Where a robot's upper arm bolts to its shoulder, two metal faces meet in a plain seam that has to keep out dust and splashes, IP54, at 0 to 50 °C. Nothing moves there.

Take the seam as zero, positive toward the arm. Both sides are Ø148. The arm's flange is cylindrical up to +5 and then has a 1 mm chamfer. A bracket lies on its back from +6 and sticks out past the rim at one place. On the shoulder's side, the recess of a locating screw begins at about -0.8, and that screw must stay within reach.

The seal may wait on the shoulder's side while the two are joined. It is fitted by hand once the bolts are tight, and moved aside again for service, without tools. One per robot, 2,000 a year.

The seam is static and both sides have the same diameter, so a plain elastic band over it is enough. It needs no groove and no screws.

I mould it in NBR as a closed ring with a Ø144 bore. On Ø148 it is stretched by 2.8%, or 4 mm. A bore of Ø147.25, stretched by only 0.75 mm, would be too little. At 50 °C the rubber has outgrown the aluminium by about 0.65 mm, and a moulded bore of this size varies by some ±0.8 mm, so such a ring can hang loose. Of the 4 mm, these two leave about 2.5 mm. The ring thus grips by itself even when warm and at the wide end of its tolerance, yet can be rolled aside by hand.

It is 6 mm wide and lies from -1 to +5. Most of it sits on the arm's flange, up to where the chamfer starts, 1 mm short of the bracket. Only 1 mm goes over the shoulder's side, because of the screw's recess. The ring laps over the recess's edge by about 0.2 mm, which leaves 0.8 mm to seal on at that spot.

The wall is 1.5 mm, thin enough to look flush and to stretch easily. The outside tapers by 0.1 mm and its outer edge is chamfered. Compression moulding suits this simple shape at 2,000 a year. The IP54 seal is to be tested.

The model, in CadQuery:

```python
"""Upper arm ring, as moulded. z = 0 is its edge on the shoulder's side, at -1 from the seam; z runs toward the arm."""

import cadquery as cq

PORT_R = 74
RING_STRETCH = 4  # the bore's diameter under size; warmth and moulding tolerance can take 1.45 of it
SEAM_RING = (PORT_R, 1.5, 6)  # seals the tube's root: radius that it grips, thickness, width
TAPER = 0.1
CHAMFER = 0.5


def seam_ring(r, thick, wide):
    """As moulded, smaller than what it grips."""
    inner = r - RING_STRETCH / 2
    outer = inner + thick
    return (
        cq.Workplane("XZ")
        .polyline([
            (inner, 0),
            (outer, 0),
            (outer - TAPER * (wide - CHAMFER) / wide, wide - CHAMFER),
            (outer - TAPER - CHAMFER, wide),
            (inner, wide),
        ])
        .close()
        .revolve(360, (0, 0), (0, 1))
    )


result = seam_ring(*SEAM_RING)
```
